On the left end of a walker's crankshaft sits a separate crank for the left leg; that is your piece. Measure outward along the shaft from the middle of the model, in mm.

The shaft's end is 3.6 thick with a flat 1.2 from the axis. It stops at 14.65 and has a hole for a 1.2 × 4 thread-forming screw, which should bite 3. The bearing's outer face is at 12.1. The leg's eye, 10.0 in bore, lies from 12.45 to 14.85. Carry it 2.4 off the axis, on the side away from the flat, and keep it from coming off outward.

A cover's side wall stands at 17.0, its end walls 9.7 either side of the axis. On the leg, a rim that begins 6.9 below the eye's centre stands out to 16.85. At stall the shaft gives 37.5 mN·m and the leg pushes with 16 N. The piece goes on through the eye, from outside, before the cover. Quantity: 50 a year, for dry rooms.

An eccentric and a retaining cap can be one print: PLA, cap down, then drilled for the screw.

The eccentric is 9.7 mm across, for 0.15 mm radial play in the eye, and 2.8 mm thick, which leaves the 2.4 mm leg free. The cap is 13 mm across and overlaps the 10 mm eye by 1.5 mm all round. It sweeps 8.9 mm from the axis, inside the 9.7 mm available, and ends 0.55 mm from the side wall. It clears the leg's rim by 0.4 mm, or by 0.25 mm with the eye's play taken up.

The D bore is 2.4 mm deep and has 0.1 mm a side. Its flat faces the thin side of the eccentric and leaves 0.9 mm of wall at its corners; a round bore would leave 0.55 mm.

The flat takes the torque. The screw only clamps a 1 mm web against the shaft's end, with its head sunk in the cap.

CAD program (FreeCAD, mm):

```python
"""Cam. The left eccentric. Origin: on the crankshaft's axis, at the inner face, 12.25 from the model's middle; outward is -z."""

import FreeCAD as App
import Part
from FreeCAD import Vector

RUN = 0.15  # gap between the bearing's outer face and the eccentric
SLIDE = 0.2  # gap between the leg's outer face and the cap
PUSH = 0.1  # play a side of what is pushed together; printed bores close up by most of it
LEAD = 0.3  # lead-in chamfers
TAPPER_HEAD_H = 0.8
CLEAR_D = 1.4
SPOT_D = 2.7
THROW = 2.4  # eccentricity
POST_OUT = 12.1
JOURNAL_D, KEY_FLAT, KEY_L = 3.6, 1.2, 2.4  # left end, its flat from the axis, and its depth in the cam
ECCENTRIC_D = 9.7
CAP_D, CAP_T = 13, 1.4
LEG_Y = 13.65
LEG_T = 2.4
LEG_OUT = LEG_Y + LEG_T / 2
ECCENTRIC_IN, ECCENTRIC_OUT = POST_OUT + RUN, LEG_OUT + SLIDE
ECCENTRIC_T = ECCENTRIC_OUT - ECCENTRIC_IN


def dee(diameter, flat, length):
    """A D-shaped bar up from z = 0, with its flat toward +x, so far from the axis."""
    bar = Part.makeCylinder(diameter / 2, length)
    return bar.cut(Part.makeBox(diameter, 2 * diameter, length + 2, Vector(flat, -diameter, -1)))


bottom = -ECCENTRIC_T - CAP_T

cam = Part.makeCylinder(ECCENTRIC_D / 2, ECCENTRIC_T, Vector(-THROW, 0, -ECCENTRIC_T))
cam = cam.fuse(Part.makeCylinder(CAP_D / 2, CAP_T, Vector(-THROW, 0, bottom))).removeSplitter()

# the shaft bottoms in this bore
cam = cam.cut(dee(JOURNAL_D + 2 * PUSH, KEY_FLAT + PUSH, KEY_L).translated(Vector(0, 0, -KEY_L)))

cam = cam.cut(Part.makeCylinder(CLEAR_D / 2, ECCENTRIC_T + CAP_T, Vector(0, 0, bottom)))
cam = cam.cut(Part.makeCylinder(SPOT_D / 2, TAPPER_HEAD_H, Vector(0, 0, bottom)))

inner_edges = [e for e in cam.Edges if abs(e.CenterOfMass.z) < 1e-4]
cam = cam.makeChamfer(LEAD / 2, inner_edges)
cap_rim = [e for e in cam.Edges if abs(e.CenterOfMass.z - bottom) < 1e-4 and e.Length > 3 * CAP_D]
cam = cam.makeChamfer(LEAD, cap_rim)

result = cam
Part.show(result)
```
